An oven's flue is a pressed channel, open toward the rear. It needs a wall there that keeps hot gas in and keeps heat off the range's back panel.

The channel has a flat rim, 12 mm wide, along both sides and the bottom. Over the rim it is 260 mm wide and 290 mm high; its top end is the gas outlet and stays open. The back panel's inner face is parallel to the rim, 9.5 mm behind it. The panel also has to steady the flue: two 4.2 mm tapping screws come through it from the rear, 151 mm to each side of the middle and 90 mm above the rim's lower edge, and each takes an 11 mm square spring nut on the far side. Air should be able to rise between flue and panel. The flue is enamelled, and gas at oven heat passes through it. Yearly need: 60,000.

The cover is a flat plate, 260 × 290 mm, that matches the flue's rim and is spot welded to it. It is of the same kind of sheet as an enamelled oven, DC01 at 0.6 mm in its enamelling grade, DC01EK, so both can be enamelled together after welding.

To reach the back panel, two lugs grow from the plate's sides, 60 mm high and centred on the screws. Each is joggled 8.9 mm to the rear, so its outer face meets the panel while the plate stays 8.9 mm clear of it. Air rises through that gap, and metal touches the panel only at the lugs.

Each lug's flat end is about 17.5 mm wide, which seats the 11 mm nut round a 4.8 mm hole. The piece is blanked in one outline, and the joggles are bent on a brake.

CAD program (OpenSCAD, mm):

```openscad
/*
Flue cover. Shuts the flue; its two lugs hold it off the back, so that air rises between them.

It is drawn in its place in the range: x = 0 is the flue's middle, y runs to the rear and z up.
The rim's rear face lies at y = 570, its lower edge at z = 640, and the back's inner face at y = 579.5.
*/

$fn = 96;

SIDES = [-1, 1];
TOP_Y = [38, 549];
SKIN_T = 0.6;
SHIELD_T = 0.5;
BACK_Y = 580;
CLEAR = 4.8;
FLUE_W = 236;
FLUE_Y = [TOP_Y[1] + 1.5, 570];
FLUE_Z = [652, 930];
FLUE_RIM = 12;
FLUE_SCREWS = [for (s = SIDES) [s * (FLUE_W / 2 + FLUE_RIM + 21), BACK_Y, 730]];
BEND_R = 1;  // inside radius

half = FLUE_W / 2 + FLUE_RIM;
z = FLUE_SCREWS[0][2];
rear = BACK_Y - SHIELD_T - SKIN_T;
right = [[half + 4, FLUE_Y[1]], [half + 12, rear], [half + 30, rear]];

// The other face of the sheet, mitred at the bends
slope = atan2(right[1][1] - right[0][1], right[1][0] - right[0][0]);
shift = SKIN_T * tan(slope / 2);
right_far = [
    right[0] + [-shift, SKIN_T],
    right[1] + [-shift, SKIN_T],
    right[2] + [0, SKIN_T]
];

function reverse(path) = [for (i = [len(path) - 1 : -1 : 0]) path[i]];

function both_sides(path) = concat([for (p = reverse(path)) [-p[0], p[1]]], path);

// The path with arcs at its two bends, of radius r[0] and r[1]
function round_bends(path, r) =
    let (n = ceil($fn * slope / 360), t = tan(slope / 2))
    concat(
        [for (i = [0 : n]) let (a = slope * i / n)
            path[0] + r[0] * [sin(a) - t, 1 - cos(a)]],
        [for (i = [n : -1 : 0]) let (a = slope * i / n)
            path[1] + r[1] * [t - sin(a), cos(a) - 1]],
        [path[2]]
    );

near = both_sides(round_bends(right, [BEND_R + SKIN_T, BEND_R]));
far = both_sides(round_bends(right_far, [BEND_R, BEND_R + SKIN_T]));

module lugs() {
    translate([0, 0, z - 30])
        linear_extrude(height = 60)
            polygon(concat(near, reverse(far)));
}

module cover() {
    translate([0, 0, FLUE_Z[0] - FLUE_RIM])
        linear_extrude(height = FLUE_Z[1] - FLUE_Z[0] + FLUE_RIM)
            translate([-half, FLUE_Y[1]])
                square([2 * half, SKIN_T]);
}

module screw_holes() {
    for (p = FLUE_SCREWS)
        translate(p)
            rotate([90, 0, 0])
                cylinder(d = CLEAR, h = 12, center = true);
}

difference() {
    union() {
        lugs();
        cover();
    }
    screw_holes();
}
```
